Two of these side plates, 57 mm apart between their middles, join a pair of towing links to the steel crossbar that carries a floor robot's drying tool. Each takes two level 10 mm pins, one 50 mm above the other. Measured from the lower pin, the crossbar's front face is 28 mm behind and spans heights of 35 to 65 mm. Under the bar a 5 mm plate rocks sideways; its top is 33 mm up, its front edge 18 mm behind the pins, and beside the cheek it rises by about 1 mm. If the tool snags on the floor, the robot pulls with up to 960 N, which acts 46 mm below the lower pin and is shared by both cheeks. Everything there gets wet. Build 120 a year.

Seen from the side, the cheek has to reach back to the bar while staying off the rocking plate, so it becomes an upright with a toe at the top. I laser-cut it from 4 mm S235, weld it to the bar and powder coat it.

The upright is 32 mm wide, which leaves 11 mm of steel on each side of the 10 mm holes, and it passes 2 mm in front of the plate's edge. The toe starts 37 mm above the lower pin, 4 mm over the plate, so 3 mm remain when the plate rocks. It is 28 mm high, of which 24 mm meets the bar, because its corners are rounded by 2 mm.

That joint is the worst place in a snag: 480 N × 96 mm on a section of 4 × 24 mm gives 120 MPa, just over half of yield. The pin holes are reamed in line with the other cheek's after welding, because weld heat would pull them out of line.

CAD program (build123d, mm):

```python
"""Carrier cheek. The lower pin runs along x at y = 755, z = 72; y points back to the crossbar, z up."""

from build123d import *

CUT = Mode.SUBTRACT
RIGHT = (1, 0, 0)


def holes(points, way, d, depth):
    """Holes that start at the points and run along way. A thread is plain, at its major diameter."""
    add([Solid.make_cylinder(d / 2, depth, Plane(p, z_dir=way)) for p in points], mode=CUT)


def outline(points, r=0):
    """A flat face through the points, with its corners rounded."""
    face = Face(Wire.make_polygon([Vector(*p) for p in points]))
    return face.fillet_2d(r, face.vertices()) if r else face


SQUEEGEE_Z = 100
SQUEEGEE_T = 4
ROLL_BAR = (114, 30, 30)
ROLL_Y = 798
YOKE_PIN_Y = 610
LINK_LENGTH = 145
LINK_Z = (72, 122)
MOUNT_T = 5
CARRIER_PIN_Y = YOKE_PIN_Y + LINK_LENGTH

top, low, bar = LINK_Z[1] + 15, SQUEEGEE_Z + MOUNT_T + 4, ROLL_Y - ROLL_BAR[1] / 2
with BuildPart() as cheek:
    with BuildSketch(Plane.YZ):
        add(outline([(CARRIER_PIN_Y - 16, LINK_Z[0] - 14), (CARRIER_PIN_Y + 16, LINK_Z[0] - 14), (CARRIER_PIN_Y + 16, low), (bar, low), (bar, top), (CARRIER_PIN_Y - 16, top)], 2))
    extrude(amount=SQUEEGEE_T / 2, both=True)
    holes([(-SQUEEGEE_T / 2, CARRIER_PIN_Y, z) for z in LINK_Z], RIGHT, 10, SQUEEGEE_T)  # H7

result = cheek.part
```
